A roller buckle closes the front forearm band of a prosthetic hand. Design the short piece that ties this buckle to the band on the thumb's side; 200 a year.

Take the centre of the band's rounded shoulder as the datum; the band's outside there has a radius of 22 mm. The buckle's end bar is 1.9 mm thick, with 20.3 mm clear between the side bars. Its middle lies 24 mm from the datum, straight out to the side. Going round the shoulder from the back of the arm, a hood on the cuff covers everything up to about 49°, with 2.35 mm of room above the band from 40° on, and the piece's ends should be hidden there. The strap pulls with up to 45 N, daily, in sweat and rain.

The hood's 2.35 mm decides the thickness: two layers of 1 mm polyamide webbing, with 0.05 mm between them, just fit. The width is 20 mm, to suit the buckle.

The webbing starts about 41° round the shoulder, under the hood, follows the band to the flank, turns round the bar with a 1 mm inside radius, and comes back over itself to the same place. That hides both cut ends and gives about 20 mm of fold. Four bar tacks, each 15 mm long, cross the fold behind the buckle and go through both layers and the band, so 45 N is only some 11 N a tack. Their thread sinks 0.25 mm into the webbing. The laser cuts the blank and seals its edges against fraying.

The model, in build123d:

```python
"""Buckle chape, as it lies on the forearm: X runs toward the hand, Z out of the arm's back, and the thumb's side is -Y.
The datum, the centre of the band's shoulder, lies at y = -8.2, z = 8; the middle of the webbing's width is at x = -43.5."""

import math
from build123d import *

FOREARM_HALF, FOREARM_LOW, FOREARM_HIGH, FOREARM_R, SWELL_HALF, SWELL_LOW = 30.2, -18.2, 30, 22, 2.3, 1.2
BAND_FRONT, BAND_SEAM, BAND_REAR, SEAM_GAP = -20, -62, -110, 0.3
BAND_T, PAD_T, WEBBING_T, BAND_GAP = 1, 1.5, 1, 4
SADDLE_RISE = 6  # at the band's front, where the padded bore is 154 round; it is 164 at the seam and 175 at the rear
STITCH_W = 0.7
STITCH_DEPTH = 0.25
TACKS, TACK_LENGTH = (0.35, 0.55, 0.75, 0.95), 15  # the bar tacks behind the buckle, as shares of the straight that comes back from its bar
STRAP_X, STRAP_W, HOOK_X, HOOK_W = -43.5, 20, -87, 20
STRAP_START, BUCKLE_ABOVE, BUCKLE_BELOW, HOOK_START = 44, 3, 28.5, 38  # angles round the forearm's corners
STRAP_LEAD, LOOP_R, FOLD_GAP, FLAP_SEAM = 1.2, 1, 0.05, 2
RIVET_D = 2.5
SLIDER_PITCH = 6.6
FRONT_RIVETS = [(-33, -SLIDER_PITCH), (-33, SLIDER_PITCH)]
REAR_RIVETS = [(-81, lanes * SLIDER_PITCH) for lanes in (-1.5, 1.5)]
ON_BAND = FOREARM_R + WEBBING_T / 2
ON_STRAP = ON_BAND + WEBBING_T + FOLD_GAP
ALONG = Rot(0, 90, 0)  # a round piece's Z becomes X
TOP = (Align.CENTER, Align.CENTER, Align.MAX)


def polar(r, angle, about=(0, 0)):
    return about[0] + r * math.cos(math.radians(angle)), about[1] + r * math.sin(math.radians(angle))


def oval(x):
    """The outside of the bands at x: half width and bottom."""
    share = max((x - BAND_SEAM) / (BAND_REAR - BAND_SEAM), 0)
    return FOREARM_HALF + SWELL_HALF * share, FOREARM_LOW - SWELL_LOW * share


def course(path, offset=0.0, parts=2):
    """Walks a strip's middle line round the forearm. A step is a straight, or a bend (degrees to the left, middle radius).
    Gives the points of each step, offset to the left."""
    at, heading, steps = path
    for step in steps:
        if isinstance(step, tuple):
            angle, r = step[0], math.copysign(step[1], step[0])
            centre = polar(r, heading + 90, at)
            yield [polar(r - offset, heading - 90 + angle * k / parts, centre) for k in range(parts + 1)]
            at, heading = polar(r, heading - 90 + angle, centre), heading + angle
        else:
            end = polar(step, heading, at)
            yield [polar(offset, heading + 90, p) for p in (at, end)]
            at = end


def flats(x):
    """The straight parts of the forearm's section at x: across the back, and down each side."""
    half, low = oval(x)
    return 2 * (half - FOREARM_R), FOREARM_HIGH - low - 2 * FOREARM_R


def wrap_path(x, depth, drop=0.0):
    """Round the forearm at a depth under the bands' outside, lower by drop on the back, and open on the palm side."""
    (under, side), r = flats(x), FOREARM_R - depth
    end, side, low, high = (under - BAND_GAP) / 2, side - drop / 2, (90, r), (90, r - drop / 2)
    return (BAND_GAP / 2, oval(x)[1] + depth), 0, [end, low, side, high, under + drop, high, side, low, end]


def saddle_drop(x):
    return SADDLE_RISE * (x - BAND_SEAM) / (BAND_FRONT - BAND_SEAM)


def from_shoulder(x, angle, hand=1):
    """The start of webbing that lies on the band, an angle past the back: on the thumb's side, or with hand = -1 on the other."""
    heading = 90 + hand * (90 + angle)
    return polar(-STRAP_LEAD, heading, polar(ON_BAND, 90 + hand * angle, (-hand * flats(x)[0] / 2, FOREARM_HIGH - FOREARM_R))), heading


def fold(hand):
    """Webbing that leaves the band, goes round a bar of the buckle and comes down on itself: its steps, and the angle that it has come back by then."""
    r = LOOP_R + WEBBING_T / 2
    reach = math.hypot(ON_BAND + r, STRAP_LEAD)
    back = math.degrees(math.acos((ON_STRAP - r) / reach) - math.asin(STRAP_LEAD / reach))
    return [STRAP_LEAD, (-hand * (180 + back), r), math.sqrt(reach**2 - (ON_STRAP - r) ** 2)], back


def chape_path(x):
    """Holds the buckle; its end is folded back and bar-tacked through both layers and the band."""
    (loop, back), angle = fold(1), 90 - BUCKLE_ABOVE - STRAP_START
    return *from_shoulder(x, STRAP_START), [STRAP_LEAD, (angle, ON_BAND), *loop, (back - angle, ON_STRAP), STRAP_LEAD]


def strap_path(x):
    """From the little finger's side under the forearm, through the buckle, and 69 mm back on itself, where it grips by hook and loop."""
    (under, side), (loop, back), angle = flats(x), fold(-1), 90 - BUCKLE_BELOW
    return *from_shoulder(x, STRAP_START, -1), [STRAP_LEAD, (STRAP_START - 90, ON_BAND), side, (-90, ON_BAND), under, (-angle, ON_BAND),
                                                *loop, (angle - back, ON_STRAP), under, (90, ON_STRAP), STRAP_LEAD]


def hook_path(x):
    """Runs on under the flap as far as the band's gap."""
    under, side = flats(x)
    return *from_shoulder(x, HOOK_START), [STRAP_LEAD, (90 - HOOK_START, ON_BAND), side, (90, ON_BAND), (under - BAND_GAP) / 2]


def flap_path(x):
    """Loop tape, sewn on the little finger's side and pressed onto the hooks on the thumb's."""
    (back, side), bend = flats(x), (90, ON_BAND + WEBBING_T)
    return (-oval(x)[0] - 1.5 * WEBBING_T, FOREARM_HIGH - FOREARM_R + FLAP_SEAM), 270, [side + FLAP_SEAM, bend, back - WEBBING_T, bend, side]


FRONT_X, REAR_X = (BAND_SEAM, BAND_FRONT), (BAND_REAR, BAND_SEAM - SEAM_GAP)
STRAP_XS, HOOK_XS = ((x - w / 2, x + w / 2) for x, w in ((STRAP_X, STRAP_W), (HOOK_X, HOOK_W)))
STRIPS = {  # thickness, from and to along the arm, path, rivets, their holes
    "front_band": (BAND_T, FRONT_X, lambda x: wrap_path(x, BAND_T / 2), FRONT_RIVETS, RIVET_D + 0.1),
    "rear_band": (BAND_T, REAR_X, lambda x: wrap_path(x, BAND_T / 2), REAR_RIVETS, RIVET_D + 0.1),
    "front_pad": (PAD_T, FRONT_X, lambda x: wrap_path(x, BAND_T + PAD_T / 2, saddle_drop(x)), [], 0),
    "rear_pad": (PAD_T, REAR_X, lambda x: wrap_path(x, BAND_T + PAD_T / 2), [], 0),
    "buckle_chape": (WEBBING_T, STRAP_XS, chape_path, [], 0),
    "buckle_strap": (WEBBING_T, STRAP_XS, strap_path, [], 0),
    "hook_patch": (WEBBING_T, HOOK_XS, hook_path, [], 0),
    "closing_flap": (WEBBING_T, REAR_X, flap_path, [], 0)}


def strip_section(path, left, right):
    """The face between two offsets from a path."""
    left, right = list(course(path, left)), list(course(path, right))
    with BuildSketch() as sketch:
        with BuildLine():
            for points in left + right + [[left[0][0], right[0][0]], [left[-1][-1], right[-1][-1]]]:
                ThreePointArc(*points) if len(points) == 3 else Line(*points)
        make_face()
    return sketch.sketch


def strip(name):
    t, (x0, x1), path, holes, hole_d = STRIPS[name]
    swells = path(x0) != path(x1)
    with BuildPart() as part:
        for x in (x0, x1) if swells else (x0,):
            with BuildSketch(Plane.YZ.offset(x)):
                add(strip_section(path(x), t / 2, -t / 2))
        if swells:
            loft(ruled=True)
        else:
            extrude(amount=x1 - x0, dir=(1, 0, 0))
        for at in holes:
            with Locations((*at, FOREARM_HIGH + 1)):
                Cylinder(hole_d / 2, 10, align=TOP, mode=Mode.SUBTRACT)
    return part.part


first, last = (Vector(STRAP_X, *p) for p in list(course(chape_path(STRAP_X), (WEBBING_T + STITCH_W) / 2 - STITCH_DEPTH))[4])
with BuildPart() as chape:
    add(strip("buckle_chape"))
    with Locations(*[Pos(first + (last - first) * share) * ALONG for share in TACKS]):
        Cylinder(STITCH_W / 2, TACK_LENGTH, mode=Mode.SUBTRACT)

result = chape.part
```
